A metal eye on the back of a therapy glove carries the end of an air actuator, and cloth alone would let it tip. Design the piece inside the glove that keeps it upright.

Take the middle of the slot in the eye's foot as datum. The slot is 5.6 mm across the finger by 2.5 mm along it, in 1.2 mm steel. Between the foot and your piece lie 2 mm of cloth and 1 mm of rubber, to be squeezed by 0.5 mm in all; both have an oblong hole of 7.2 x 4.6 mm. The eye stands 5.3 mm toward the hand. The actuator's axis is 9 mm above the foot's underside and pushes toward the fingertip with up to 18.6 N, or pulls back with up to 14 N.

The nearest finger joint is 14 mm toward the hand. Toward the tip the room is half-round, about 8 mm in radius, centred 3.8 mm toward the hand. Foam will cover the skin side. Quantity: 360,000 a year.

Glass-filled nylon, injection moulded, gives a thin stiff plate with its fastening in one piece. The plate is 16 x 11 x 1.5 mm. It reaches 12.5 mm toward the hand, short of the joint, and 3.5 mm toward the tip, where 4 mm corners follow the round end.

The push acts about 12.3 mm above the plate's middle. That gives 18.6 x 12.3 / (11 x 1.5² / 6), or 55 MPa, and about 60 with the rounded edges, which this nylon bears even when moist.

A 7 x 4.4 mm boss, 2.5 mm high, passes through cloth and rubber. The steel foot sits on it, so the squeeze is 0.5 mm however hard the joint is pressed. A 5.5 x 2.4 mm stud goes on through the slot and is hot-staked to a 7.1 x 4 mm head. Being oblong, it stops the eye from swivelling. The gate sits in a 0.7 mm deep dimple under the stud, so its scar can't press through the foam.

CAD program (CadQuery, mm):

```python
"""End stay. Its origin lies in the face that presses on the cloth, 2.5 mm below the foot's underside and in line with the middle of its slot; y points out of the glove, z to the fingertip."""

import math
import cadquery as cq

CLOTH = 2  # jersey-faced neoprene
BACK = 8  # from a digit's axis to the inside of the back panel
ANCHOR_T = 1.2
PAD_T = 1
STAY_T, STAY_W, STAY_SINK, STAY_NOSE, STAY_TAIL = 1.5, 11, 0.5, 3.5, 12.5
STUD, STUD_BOSS, STUD_HEAD, STUD_HEAD_T = (5.5, 2.4), (7, 4.4), (7.1, 4), 0.8  # oblong, so that the anchor cannot swivel
STUD_DRAFT = 1
STUD_ROOT_R = 0.4
DIMPLE_D, DIMPLE_DEEP, DIMPLE_DRAFT = 4, 0.7, 20  # under each stud; the gate's scar lies sunk in one, clear of the lining
PAD_Y = BACK + CLOTH
FOOT_Y = PAD_Y + PAD_T
STAY_Y = BACK + STAY_SINK  # the stay's face against the cloth


def tan(a):
    return math.tan(math.radians(a))


def drafted_slot(y, size, height):
    """An oblong along x that rises from y toward the back and narrows by the stud's draft."""
    shrink = 2 * height * tan(STUD_DRAFT)
    return (
        cq.Workplane("ZX", origin=(0, y, 0))
        .slot2D(size[0], size[1], 90)
        .workplane(offset=height)
        .slot2D(size[0] - shrink, size[1] - shrink, 90)
        .loft(ruled=True)
    )


def stud():
    """The anchor's foot sits on the boss, so that the cloth's squeeze is fixed; a hot die spreads the stud's end over the foot."""
    boss = FOOT_Y - STAY_Y
    head = (
        cq.Workplane("ZX", origin=(0, boss + ANCHOR_T, 0))
        .slot2D(STUD_HEAD[0], STUD_HEAD[1], 90)
        .extrude(STUD_HEAD_T)
    )
    return drafted_slot(0, STUD_BOSS, boss).union(drafted_slot(boss, STUD, ANCHOR_T)).union(head)


outline = cq.Sketch().rect(STAY_W, STAY_NOSE + STAY_TAIL).vertices().fillet(4)

part = (
    cq.Workplane("XZ", origin=(0, 0, (STAY_NOSE - STAY_TAIL) / 2))
    .placeSketch(outline)
    .extrude(STAY_T, taper=STUD_DRAFT)
    .faces("<Y")
    .edges()
    .fillet(STAY_T / 2)
    .union(stud())
)

# the root of the stud's boss
x, z = STUD_BOSS[0] / 2 + 0.1, STUD_BOSS[1] / 2 + 0.1
part = part.edges(cq.selectors.BoxSelector((-x, -0.1, -z), (x, 0.1, z), boundingbox=True)).fillet(STUD_ROOT_R)

dimple = cq.Solid.makeCone(
    DIMPLE_D / 2,
    DIMPLE_D / 2 - DIMPLE_DEEP * tan(DIMPLE_DRAFT),
    DIMPLE_DEEP,
    pnt=cq.Vector(0, -STAY_T, 0),
    dir=cq.Vector(0, 1, 0),
)

result = part.cut(cq.Workplane(obj=dimple))
```
